Four 12 mm copper tubes lay shielding gas behind a laser weld, and a small holder must keep them in a row and feed them. They lean 30° from plumb, with their lower ends toward the side from which the pin comes, all in the upright plane of the level 8 mm pin that carries the holder. Start from the point where the pin enters: measured square to the tubes, their axes lie 24, 37, 50 and 63 mm away, and their upper ends are 22 mm lower, measured along them.

Gas arrives from above through four 6 mm steel tubes on the same axes. The pin reaches 12 mm in and must not turn. Expect heat and spatter; 200 a year.

All the holes lie in one plane, so a flat block, milled from 22 mm thick 6061-T6, can hold them. That leaves 5 mm of metal on either side of the copper tubes.

Each tube presses 12 mm deep into an 11.91 bore. From the top a 5.98 hole meets it, grips the steel feed tube and passes the gas, so there is no cross drilling to plug. Between neighbouring bores only 1.1 mm is left; the soft copper takes up most of the squeeze.

The pin is level while the tubes lean, so one corner rises into a lug whose face is cut at 30°. The reamed 8 mm hole then starts square to its face, 13 deep. An M4 set screw through the flat side bears on the pin and stops the comb from turning.

CAD program (CadQuery, mm):

```python
"""Comb block. It lies on a flat side, at z = 0; y runs up the tubes, and the pin enters at (36.9, 17.9, 11)."""

import cadquery as cq

LEAD_IN = 0.6
COLLAR_Z = -280
COMB_AT = (53, -314)
COMB_LEAN = 30
COMB_T = 22
COMB_TUBES = (-26, -13, 0, 13)
TUBE_D = 12
TUBE_SEAT = -4


def point(place, *at):
    return (place * cq.Location(at)).toTuple()[0]


def reamed(body, plane, points, d, depth):
    """Flat-bottomed holes with a lead-in, down from the plane."""
    return (
        body.copyWorkplane(cq.Workplane(plane))
        .pushPoints(points)
        .cskHole(d, d + 2 * LEAD_IN, 90, depth)
    )


COMB = (
    cq.Location((COMB_AT[0], COMB_T / 2, COMB_AT[1]))
    * cq.Location((0, 0, 0), (0, 1, 0), -COMB_LEAN)
    * cq.Location((0, 0, 0), (1, 0, 0), 90)
)  # its y runs up the tubes
COMB_ROD_X = 64
COMB_LUG = COMB.inverse * cq.Location(cq.Plane((COMB_ROD_X + 12, 0, COLLAR_Z), (0, 0, 1), (1, 0, 0)))
COMB_LOCK = point(COMB_LUG, 0, 0, -6)[:2]

# corners (x, y, radius)
lug = [point(COMB_LUG, u, 0, v) for u, v in ((-10, 0), (8, 0), (8, -17))]
corners = [
    (-40, -16, 7),
    (36, -16, 7),
    *[(p[0], p[1], r) for p, r in zip(lug, (5, 2, 2))],
    (20, 16, 4.5),
    (-40, 16, 7),
]

comb = cq.Workplane("XY").polyline([c[:2] for c in corners]).close().extrude(COMB_T)
for x, y, r in corners:
    comb = comb.edges(cq.selectors.NearestToPointSelector((x, y, COMB_T / 2))).fillet(r)

# tubes from below, feeds from above
tubes = [(u, 0) for u in COMB_TUBES]
comb = reamed(comb, cq.Plane((0, -16, COMB_T / 2), (1, 0, 0), (0, -1, 0)), tubes, TUBE_D - 0.09, 16 + TUBE_SEAT)
comb = reamed(comb, cq.Plane((0, 16, COMB_T / 2), (1, 0, 0), (0, 1, 0)), tubes, 5.98, 21)

# pin hole in the lug, and the M4 lock screw that meets it
comb = reamed(comb, cq.Plane(COMB_LUG), [(0, 0)], 8, 13)
comb = (
    comb.copyWorkplane(cq.Workplane("XY", origin=(0, 0, COMB_T)))
    .pushPoints([COMB_LOCK])
    .hole(4, 9)
)

result = comb
```
